- Sits between the inner rings of the two bearings in a drone's rotor motor, and turns with the shaft.
- Shaft: 15 mm. Bearings: 6002, with inner rings 20.4 mm across. Measured from the top face of the lower inner ring, the upper one begins at 19 mm.
- A screw at the shaft's end clamps both inner rings and this part together, with up to 5 kN. None of that force may reach the balls.
- Around it, in the housing, is a sleeve of 28 mm bore and 18.7 mm length between the outer rings. A wave washer preloads the bearings through the balls, so that sleeve must stay loose.
- Speed up to 3,450 rpm.
- Sixteen are needed a year.

This sleeve carries the clamping force from one inner ring to the other, past the balls. Its length matters most: 19 mm, which is 0.3 mm more than the outer sleeve around it. The outer rings therefore never lock against that sleeve, and the wave washer's force has to go through the balls.

The outside is 19 mm. That stays within the 20.4 mm inner rings, so it can't rub on a seal, and it clears the outer sleeve by 4.5 mm all round. The bore is 15.1 mm, to slide over the shaft without forcing it off line. This leaves 87 mm2 at the chamfered ends. The inner rings have rounded corners of up to 0.6 mm at their bore, so they may touch only from 16.2 mm outward, on 60 mm2. There 5 kN presses with 84 MPa, which 6061-T6 carries easily.

I turn and bore it from tube, then face the second end to length in another chucking. The faces must be parallel, or the clamp would bend the shaft. A 0.3 mm chamfer on the outer edges removes the burr that would otherwise hold a ring off its seat.

The model, in build123d:

```python
"""Inner spacer."""

from build123d import *

SHAFT_D = 15
BEARING_W = 9
BEARING_Z = (50, 78)


def ring(outside, bore, height, z=0):
    with BuildPart() as piece:
        with BuildSketch(Plane.XY.offset(z)):
            Circle(outside / 2)
            Circle(bore / 2, mode=Mode.SUBTRACT)
        extrude(amount=height)
    return piece.part


SPACER_L = BEARING_Z[1] - BEARING_Z[0] - BEARING_W
INNER_SPACER = (19, SHAFT_D + 0.1, SPACER_L)  # takes the end screw's clamping force past the balls


def spacer(outside, bore, length):
    with BuildPart() as sleeve:
        add(ring(outside, bore, length))
        chamfer(sleeve.edges().filter_by(GeomType.CIRCLE).group_by(SortBy.RADIUS)[-1], 0.3)
    return sleeve.part


result = spacer(*INNER_SPACER)
```
